- Carries one side of 25 wafers (300 mm, 0.775 thick, 128 g each) in a front-opening box, touching only their rims and centring them within 1 mm.
- Datum: wafer axis; x forward, y outward, z up from the lowest seat. Seats every 10 mm, z 0 to 240.
- Behind it is a polycarbonate wall: inner face at y 135 (x -82), 157 (x -34), 159 (x 81), 164 (x 92).
- It slides in from the front between two ribs, x -48 to 93. At the rear end their tips are at y 152, z -4 and 246; their faces lean 30 degrees apart toward the wall, and part by 0.5 degrees a side toward the front.
- Stops: a step at x -101; two height keys, z 123 to 126, tips at y 128.5 (rear, ending at x -94) and 159.5 (front, x 81 to 93); two catches at x 92, tips at y 162, z 64.5 and 184.5.
- The robot needs everything inside y 125.
- Load: 16 N in all. Washed at 60 °C; wash water must drain from behind it.
- 100,000 a year.

The part is a tall panel with 25 shelves, injection moulded in PC. PC expands with the polycarbonate wall, so the fit in the ribs holds from cold transit to hot wash.

The mould draws along y. Shelves are about 3.2 mm thick where they leave the panel beside the axis, and taper 0.8 degrees a side toward edges at y 125.5, or 138 beside the axis. Each top is a dish, 1.6 deep at the axis, so only the rim touches. A 45 degree wall from radius 151 centres the wafer. The rim is carried from about 82 behind the axis to 82 in front, so the wafer cannot tip.

The panel is 2.2 thick and stands 1 mm off the wall on four low runners, which lets water through; slots drain it. A groove 2 wide and 0.6 deep behind each shelf thins the root and limits sink. The upper and lower edges lean with the ribs, leaving about 0.3 mm of play. The flared front edge overlaps the catches by about 1 mm; pulling the middle inward frees it.

The model, in CadQuery:

```python
"""Right support. Here z is measured from the door's centre, so the lowest seat is at z -122.5; x and y are the brief's."""

import math

import cadquery as cq

WIDTH = 395.5
DEPTH = 340
MID, FRONT = 166.3, 166  # the door's centre over the floor, and its face
REAR, DATUM = FRONT - DEPTH, -166.5
WALL = 4
DRAFT = 0.6
PLAY = 0.2
PLAN = [(REAR, 123, 16), (-82, 139, 15), (-34, 161, 20), (81, 163, 10), (104, 175, 15),
        (FRONT, 176.5)]  # x, y, corner radius
SLIDEWAY_Y = (152, 167)
SLIDEWAY_MID = -1.5
SLIDEWAY_LEAN = 30
SUPPORT_KEYS, SUPPORT_KEY_Z = [((-122, -94), 128.5), ((81, 93), 159.5)], (0.5, 3.5)  # span of x, tip y
SLOTS = 25
PITCH = 10
FIRST_SEAT = DATUM + 44
SUPPORT_X, SUPPORT_Z, SUPPORT_T, SUPPORT_GAP = (-101, 92), 122.65, 2.2, 1
DRAIN_HOLE_X, DRAIN_HOLE_Z = (62, 69), (-98, 102)
RUNNER_Z, DRAIN_Z = (-118, -38, 42, 112), range(-98, 103, 40)
SHELF_T, SHELF_Y, SHELF_DRAFT, SHELF_SEAT = 3.5, (164, 125.5), 0.8, 0.6
SHELF_EDGE = [(-62, 125.5, 20), (-25, 138, 20), (35, 138, 20), (70, 125.5, 20), (90, 125.5, 4), (91, 165)]
DISH_R, DISH_SAG = 151, 1.6


def span(middle, size):
    return middle - size / 2, middle + size / 2


def grown(sizes, by):
    return min(sizes) - by, max(sizes) + by


def pad(x, y, z, draw, taper=DRAFT):
    """A rectangular pad or pocket over three spans, drafted along the axis in which its steel draws."""
    k, spans = "xyz".index(draw), (x, y, z)
    axes = [cq.Vector(1, 0, 0), cq.Vector(0, 1, 0), cq.Vector(0, 0, 1)]
    start, stop = spans[k]
    width, height = (abs(b - a) for a, b in (spans[k - 2], spans[k - 1]))
    middle = tuple(start if i == k else sum(s) / 2 for i, s in enumerate(spans))
    plane = cq.Plane(middle, axes[k - 2], axes[k] * (stop - start))
    return cq.Workplane(plane).rect(width, height).extrude(abs(stop - start), taper=taper)


def rounded(points):
    """A closed polygon; a third number at a point is that corner's radius."""
    wire = cq.Wire.makePolygon([cq.Vector(p[0], p[1], 0) for p in points], close=True)
    for u, v, r in (p for p in points if len(p) == 3):
        corner = min(wire.Vertices(), key=lambda c: (c.Center() - cq.Vector(u, v, 0)).Length)
        wire = wire.fillet2D(r, [corner])
    return cq.Workplane(obj=wire).toPending()


def plan_outline(inset):
    """The right half of the plan, inset from the outside."""
    return rounded([(REAR, 0), (FRONT, 0), *reversed(PLAN)]).offset2D(-inset)


def dovetail(z):
    """The leaning face of a slideway, from its tip into the wall."""
    tip, root = SLIDEWAY_Y
    return [(tip, z), (root, z + (root - tip) * math.tan(math.radians(SLIDEWAY_LEAN)))]


def make_shelf():
    (root, tip), back = SHELF_Y, WALL + SUPPORT_GAP
    edge = rounded([(SUPPORT_X[0], tip), *SHELF_EDGE, (SUPPORT_X[0], root + 1)])
    # a shallow dish carries the wafer by its rim alone; its sloped wall centres it and keeps it from sliding out
    radius = (DISH_R**2 + DISH_SAG**2) / (2 * DISH_SAG)
    halfway = (DISH_R / 2, radius - DISH_SAG - math.sqrt(radius**2 - (DISH_R / 2) ** 2))
    dish = (
        cq.Workplane("XZ")
        .moveTo(0, -DISH_SAG)
        .threePointArc(halfway, (DISH_R, 0))
        .lineTo(DISH_R + 2, 2)
        .lineTo(0, 2)
        .close()
        .revolve(360, (0, 0, 0), (0, 1, 0))
    )
    return (
        pad(span(0, DEPTH), (root, tip - 1), span(-SHELF_SEAT, SHELF_T), "y", taper=SHELF_DRAFT)
        .intersect(edge.extrude(PITCH, both=True))
        .cut(dish)
        .intersect(plan_outline(back + 1).extrude(PITCH, both=True))
    )


def make_right_support():
    seats = [(0, 0, FIRST_SEAT + k * PITCH) for k in range(SLOTS)]
    (root, tip), back = SHELF_Y, WALL + SUPPORT_GAP

    support = plan_outline(back).extrude(MID, both=True).cut(plan_outline(back + SUPPORT_T).extrude(MID, both=True))
    # runners hold the panel off the wall, so that wash water gets through behind it
    runner = (
        plan_outline(WALL + PLAY / 2).extrude(0.75, both=True)
        .cut(plan_outline(back + 1).extrude(0.75, both=True))
    )
    for z in RUNNER_Z:
        support = support.union(runner.translate((0, 0, z)))
    support = support.intersect(pad(SUPPORT_X, (root + WALL, tip - WALL), (-MID, MID), "y", taper=0))
    edge = [(tip - WALL, SUPPORT_Z - 0.4), *dovetail(SUPPORT_Z)]
    support = support.intersect(
        cq.Workplane("YZ", origin=(SUPPORT_X[0], 0, 0))
        .polyline([(y, 2 * SLIDEWAY_MID - z) for y, z in edge] + edge[::-1])
        .close()
        .extrude(DEPTH, taper=-0.5)
    )

    # a groove that cores out the root of each shelf; keyways; drains
    grooves = (
        cq.Workplane()
        .pushPoints([(x, y, z - SHELF_SEAT) for x, y, z in seats])
        .box(DEPTH, WIDTH, 2)
        .cut(plan_outline(back + 0.6).extrude(MID, both=True))
    )
    support = support.cut(grooves)
    for x, y in SUPPORT_KEYS:
        support = support.cut(pad(grown(x, 0.5), (y - 6, y + 10), grown(SUPPORT_KEY_Z, PLAY / 2), "x"))
    for x, places in ((DRAIN_HOLE_X, DRAIN_HOLE_Z), (span(SUPPORT_X[0], 8), DRAIN_Z)):
        for z in places:
            support = support.cut(pad(x, SHELF_Y, span(z, 5), "y"))

    shelf = make_shelf().val()
    shelves = cq.Workplane().pushPoints(seats).eachpoint(lambda place: shelf.moved(place))
    return support.union(shelves)


result = make_right_support()
```
